Each of an aircraft's eight lift motors has a fixed centre that holds its stator and bearings. Sixteen are needed a year.

Heights are from the mounting face, on the motor's axis.

- Mount: plate with a 104.4 mm bore and eight M6 screws on a 120 mm circle.
- Stator: steel, bore 124 mm, from 18 to 66 mm high, with a groove for a 4 × 32 mm dowel.
- Two bearings, 30 × 55 × 13 mm: the lower starts at 13 mm, the upper ends at 63 mm.
- The rotating flange passes at 70 mm.
- A sensor board hangs underneath on two M3 screws, 58 mm apart.
- Loads: 75 N m of torque and 1,030 N of upward thrust.
- Cooling air must pass through.
- Keep hold of the stator in frost and when hot.

All the fits share one axis, so the hub is turned from 6061-T6 in two chuckings, then drilled and anodised. Aluminium also leads heat away from the stator.

The stator seat is 124.06 mm, a shrink fit of 0.06 mm. Aluminium shrinks more than steel, by about 0.0014 mm per kelvin here, so some 44 K of cooling would use up the grip. A dowel in a 4.1 mm hole at the seat takes the torque: 75 N m / 0.062 m = 1.2 kN.

The bearing bore is 54.97 mm, slightly tight, because it grows away from the rings when hot. A step to 49 mm locates the lower bearing. A circlip groove above the upper one takes the thrust.

Eight 17 mm vents widen to 28 mm pockets behind the stator, for air and lightness. About 2.5 mm remains outside them. The 18 mm flange leaves depth for the M6 threads below the pockets.

The model, in FreeCAD:

```python
"""Lift stator hub."""

import math

import FreeCAD as App
import Part
from FreeCAD import Vector

PITCH = {3: 0.5, 4: 0.7, 5: 0.8, 6: 1, 8: 1.25, 10: 1.5, 12: 1.75}
TAP_DRILL = {3: 2.5, 4: 3.3, 5: 4.2, 6: 5, 8: 6.8, 10: 8.5, 12: 10.2}
Z = Vector(0, 0, 1)
STACK = {"lift": 48, "cruise": 105}
KEY_SEAT = (4.1, 32.5)
STATOR_KEY_X = 61
STACK_Z = 18
STATOR_BORE = 124
STATOR_GRIP = 0.06
BELL_BOSS = (100, 18)
HUB_D, HUB_SPIGOT, HUB_BOLTS, HUB_VENTS, HUB_THROAT = 134, (104, 3), (120, 8), (82, 8, 17), 49
HUB_POCKETS = (91, HUB_VENTS[1], 28)          # the vents widen behind the stator
BEARING_Z = 13
CIRCLIP = (58, 2)
BEARING_SEAT = 54.97                          # N7: the aluminium grows away from the rings when hot
SHAFT_SHOULDER = (36, 7)
SHAFT_FLANGE = (58, 8)
ENCODER_SCREW = 29


def on_circle(circle, count, start=0, z=0):
    angles = [math.radians(start + 360 * k / count) for k in range(count)]
    return [Vector(circle / 2 * math.cos(a), circle / 2 * math.sin(a), z) for a in angles]


def turned(profile):
    """Revolves an (r, z) outline."""
    points = [Vector(r, 0, z) for r, z in profile]
    return Part.Face(Part.makePolygon(points + points[:1])).revolve(Vector(0, 0, 0), Z, 360)


def tapped(points, d, depth):
    """Blind tapped holes: the thread, then three pitches of tap drill and its point."""
    core, drilled = TAP_DRILL[d] / 2, depth + 3 * PITCH[d]
    hole = turned([(0, 0), (d / 2, 0), (d / 2, depth), (core, depth), (core, drilled), (0, drilled + 0.6 * core)])
    return [hole.translated(p) for p in points]


def motor_heights(kind):
    """Tops of the stack, the hub, the upper bearing, the shaft's flange and the bell."""
    stack = STACK_Z + STACK[kind]
    flange = stack - 3 + SHAFT_SHOULDER[1] + SHAFT_FLANGE[1]
    return stack, stack + 2, stack - 3, flange, flange + BELL_BOSS[1]


kind = "lift"

_, top, race, _, _ = motor_heights(kind)
spigot, low, seat, bore, throat = HUB_SPIGOT[0] / 2, -HUB_SPIGOT[1], (STATOR_BORE + STATOR_GRIP) / 2, BEARING_SEAT / 2, HUB_THROAT / 2   # the stator is shrunk on

part = turned([(throat, low), (spigot - 0.5, low), (spigot, low + 0.5), (spigot, 0), (HUB_D / 2, 0), (HUB_D / 2, STACK_Z), (seat, STACK_Z), (seat, top - 1), (seat - 1, top),
               (bore + 0.6, top), (bore, top - 0.6), (bore, race + 2.15), (CIRCLIP[0] / 2, race + 2.15), (CIRCLIP[0] / 2, race), (bore, race), (bore, BEARING_Z), (throat, BEARING_Z)])

vents = [Part.makeCylinder(HUB_VENTS[2] / 2, top - low + 2, p)
         for p in on_circle(HUB_VENTS[0], HUB_VENTS[1], 22.5, low - 1)]
pockets = [Part.makeCylinder(HUB_POCKETS[2] / 2, top - STACK_Z, p)
           for p in on_circle(HUB_POCKETS[0], HUB_POCKETS[1], 22.5, STACK_Z)]
key_seat = Part.makeCylinder(KEY_SEAT[0] / 2, KEY_SEAT[1], Vector(STATOR_KEY_X, 0, 0))
bolts = tapped(on_circle(*HUB_BOLTS, 22.5), 6, 11)
encoder_screws = tapped([Vector(x, 0, low) for x in (-ENCODER_SCREW, ENCODER_SCREW)], 3, 8)

for tool in vents + pockets + [key_seat] + bolts + encoder_screws:
    part = part.cut(tool)

result = part.removeSplitter()
Part.show(result)
```
